A tailless drone needs upright area at its wing tips to keep it straight. This is the left one.

- It continues a wing that ends in a level section: chord 101 mm, 10% thick, 2.3% camber. Behind that end the wing is hollow between 3.5 and 69% of the chord, with a 0.8 mm skin, for 24 mm inward.
- At least 90 cm² must stand upright, and no lower than the wing.
- At 25 m/s in a side gust it sees about 3 N sideways.
- It should add as little weight as possible, since it sits at the end of a 0.6 m wing.
- The joint is permanent, and no screw or step may show in the airflow.
- Outdoors, 0 to 40 °C; it will be bumped in the car.
- 100 left-hand ones a year.

A sharp corner between wing and fin would add drag, so the wing's section turns upward through a 14 mm bend and thins from 10% to 7% on the way. The fin then rises to 127 mm above the wing tip. Its chord falls from 103 to 25 mm, with the leading edge swept back and rounded off at the top. That gives about 99 cm² upright.

It is PA12, sintered from powder, sanded and painted. The skin is 0.8 mm round a hollow that stops 99 mm above the wing. Higher up the fin is only about 4 mm thick and getting thinner, so I leave it solid, which also helps against knocks.

For the joint, a hollow spigot reaches 12 mm into the wing's open end with 0.1 mm left for glue. It sets the winglet's angle and takes the 3 N without screws. Its open middle is also the way out for loose powder.

The part in FreeCAD (millimetres):

```python
"""Winglet left. x runs outward along the wing, y aft and z up; the leading edge of the wing's end is at (635, 396, 25), so a height above the wing tip is z - 25."""

import math
import FreeCAD as App
import Part
from FreeCAD import Vector

SKIN = 0.8  # wall of the wing and the winglet
WING_ROOT = (62, 164, 56, 142, 43)
WING_TIP = (635, 396, 25, 101, 25)
ROOT_X, TIP_X = WING_ROOT[0], WING_TIP[0]
THICKNESS, CAMBER = 0.10, 0.023  # of the chord
REFLEX, CREST = 0.65, 0.075  # the mean line crosses the chord at this fraction of it; the mean line's greatest height before scaling
TRAILING_EDGE = 0.8
WINGLET_BEND = 14
WINGLET_CAMBER = 0.005
WINGLET_ROOM = (0.06, 0.72)
WINGLET = [(39, 409, 103, 0.07), (70, 428, 97, 0.06), (105, 450, 88, 0.055), (124, 463, 83, 0.05), (135, 473, 77, 0.045), (143, 486, 67, 0.04), (149, 505, 51, 0.035), (152.5, 532, 25, 0.03)]
PANEL_SPIGOT = 6


def sin(angle):
    return math.sin(math.radians(angle))


def cos(angle):
    return math.cos(math.radians(angle))


def faired(rows, at):
    """The values of a table at a place between its rows, on smooth curves that never overshoot them."""
    rates = [[(v - u) / (b[0] - a[0]) for u, v in zip(a[1:], b[1:])] for a, b in zip(rows, rows[1:])]
    slopes = [rates[0], *([2 * p * q / (p + q) if p * q > 0 else 0 for p, q in zip(a, b)] for a, b in zip(rates, rates[1:])), rates[-1]]
    k = max(0, min(sum(r[0] <= at for r in rows) - 1, len(rows) - 2))
    h = rows[k + 1][0] - rows[k][0]
    t = (at - rows[k][0]) / h
    return [(1 + 2 * t) * (1 - t) ** 2 * a + t * (1 - t) ** 2 * h * p + t * t * (3 - 2 * t) * b + t * t * (t - 1) * h * q
            for a, b, p, q in zip(rows[k][1:], rows[k + 1][1:], slopes[k], slopes[k + 1])]


def evenly(rows, count, scales):
    """That many rows at even steps along a table: a loft through uneven sections bulges."""
    run = [0]
    for a, b in zip(rows, rows[1:]):
        run.append(run[-1] + math.hypot(*((v - u) * k for u, v, k in zip(a, b, scales))))
    return [faired([(s, *r) for s, r in zip(run, rows)], run[-1] * k / (count - 1)) for k in range(count)]


def curve(points):
    spline = Part.BSplineCurve()
    spline.interpolate(Points=points, Parameters=[float(k) for k in range(len(points))])
    return spline.toShape()


def closed(*runs):
    """A wire of smooth runs of points, joined by straight lines."""
    return Part.Wire([e for run, after in zip(runs, runs[1:] + runs[:1]) for e in (curve(run), Part.LineSegment(run[-1], after[0]).toShape())])


def loft(sections, ruled=False):
    return Part.makeLoft(sections, True, ruled, False, 8)


def aerofoil(f, chord, thickness=THICKNESS, camber=CAMBER):
    """Height of the mean line, and half the thickness, of the reflexed section at the fraction f of its chord."""
    return chord * camber * f * (1 - f) * (REFLEX - f) / CREST, chord * thickness * math.sqrt(f) * (1 - f) ** 1.35 / 0.68 + f * TRAILING_EDGE / 2


def rib(nose, tail, up, thickness=THICKNESS, camber=CAMBER, wall=0.0, room=(0.02, 0.76)):
    """A section from its leading to its trailing edge; with a wall, the room inside it between two fractions of the chord."""
    chord, (f0, f1) = tail.y - nose.y, room if wall else (0, 1)
    sides = {1: [], -1: []}
    for k in range(13):
        f = f0 + (f1 - f0) * (1 - cos(k * 7.5))
        mean, half = aerofoil(min(f, 1), chord, thickness, camber)
        for side in sides:
            sides[side].append(nose + (tail - nose) * f + up * (mean + side * (half - wall * (1 + 0.3 * (1 - f) ** 30))))
    return closed(sides[1][::-1], sides[-1]) if wall else closed(sides[1][::-1] + sides[-1][1:])


def wing_edges(x):
    _, y, z, chord, z_tail = (a + (b - a) * (x - ROOT_X) / (TIP_X - ROOT_X) for a, b in zip(WING_ROOT, WING_TIP))
    return Vector(x, y, z), Vector(x, y + chord, z_tail)


def wing(x0, x1, wall=0.0, room=(0.02, 0.76)):
    return loft([rib(*wing_edges(x), Vector(0, 0, 1), wall=wall, room=room) for x in (x0, x1)], ruled=True)


def winglet(wall=0.0):
    """The bend at the wing's tip and the fin above it."""
    _, tip_y, tip_z, tip_chord, _ = WING_TIP
    bend = []
    for t in (0.08 if wall else 0, 0.25, 0.5, 0.75, 1):
        y, chord, thickness, camber = (a + (b - a) * t for a, b in zip((tip_y, tip_chord, THICKNESS, CAMBER), (*WINGLET[0][1:], WINGLET_CAMBER)))
        nose = Vector(TIP_X + WINGLET_BEND * sin(90 * t), y, tip_z + WINGLET_BEND * (1 - cos(90 * t)))
        bend.append(rib(nose, nose + Vector(0, chord, 0), Vector(-sin(90 * t), 0, cos(90 * t)), thickness, camber, wall, WINGLET_ROOM))
    x = TIP_X + WINGLET_BEND
    fin = [rib(Vector(x, y, z), Vector(x, y + chord, z), Vector(-1, 0, 0), thickness, WINGLET_CAMBER, wall, WINGLET_ROOM) for z, y, chord, thickness in evenly(WINGLET[:4] if wall else WINGLET, 14, (1, 1))]
    return loft(bend).fuse([loft(fin)], 1e-4)


fin = winglet().cut(winglet(SKIN))
fin = fin.fuse(wing(TIP_X - 2 * PANEL_SPIGOT, TIP_X, SKIN + 0.1, (0.045, 0.68)))  # spigot
fin = fin.cut(wing(TIP_X - 2 * PANEL_SPIGOT - 1, TIP_X + 2.2, 2 * SKIN + 0.1, (0.08, 0.66)))
fin.fix(1e-6, 1e-7, 1e-3)

result = fin
Part.show(result)
```
